The hand grip of a fishing reel's crank turns on a fixed stainless spindle. We need the bearing between the two. The grip's plastic core will be moulded round it and must never slip or creep along it.

The spindle is 8.94 mm across, with a 0.4 mm fillet at its root, where it meets a collar 11 mm across. At the other end sits a washer, 10 mm outside and 5.3 mm inside. Collar and washer are 45.2 mm apart. The core has room for a bearing up to 13 mm across, but starts only about 29 mm from the collar. The bearing's first 25 mm stay bare, within reach of the fingers.

A hard pull is 200 N, acting 42 mm from the collar, so it also tips the grip. Cranking reaches two or three turns a second. Salt water gets in, and owners grease it rarely. Quantity: 1,500 a year.

A plain bearing suits this slow motion and survives salt and poor greasing better than small balls would. Phosphor bronze runs well on stainless steel; nickel plating protects its outside. The bore is plugged and both end faces are covered during plating, since they rub on the spindle, collar and washer, and nickel tends to gall on stainless steel.

The sleeve fills the spindle's length: 45 mm, with 0.2 mm of end play in all. That length matters because the pull acts near the outer end. The mean pressure is only 200 / (9 × 45) = 0.5 MPa, and tipping raises the peak to about 2 MPa.

The bore is 9 mm, so the spindle has 0.06 mm of play. The outside is 11 mm, which matches the spindle's collar and leaves a 1 mm wall. The plastic backs only its last 16 mm or so; on the bare rest, 2 MPa is little for 1 mm of bronze. The washer overlaps the end by 0.5 mm all round, enough to keep the grip on. At the collar's end, the bore has a 0.5 mm chamfer to clear the spindle's 0.4 mm root fillet: with 0.3 mm, the bore's edge could meet the fillet 0.1 mm before the sleeve's end reaches the collar. Half of the 1 mm wall is left there to run against the collar.

It is turned from bar, and the last 16 mm of its outside get a diamond knurl, so that the moulded core locks on, both round the sleeve and along it. The bare part stays smooth for the fingers.

The part in CadQuery (millimetres):

```python
"""Grip sleeve."""

import cadquery as cq

EDGE = 0.5  # clears the 0.4 mm fillet at the spindle's root
SLEEVE_D = 11
SPINDLE_D = 9
SLEEVE_L = 45

result = (
    cq.Workplane("XY")
    .circle(SLEEVE_D / 2)
    .circle(SPINDLE_D / 2)
    .extrude(SLEEVE_L)  # knurled where the core is moulded on
    .faces("<Z")
    .edges(cq.selectors.RadiusNthSelector(0))
    .chamfer(EDGE)
)
```
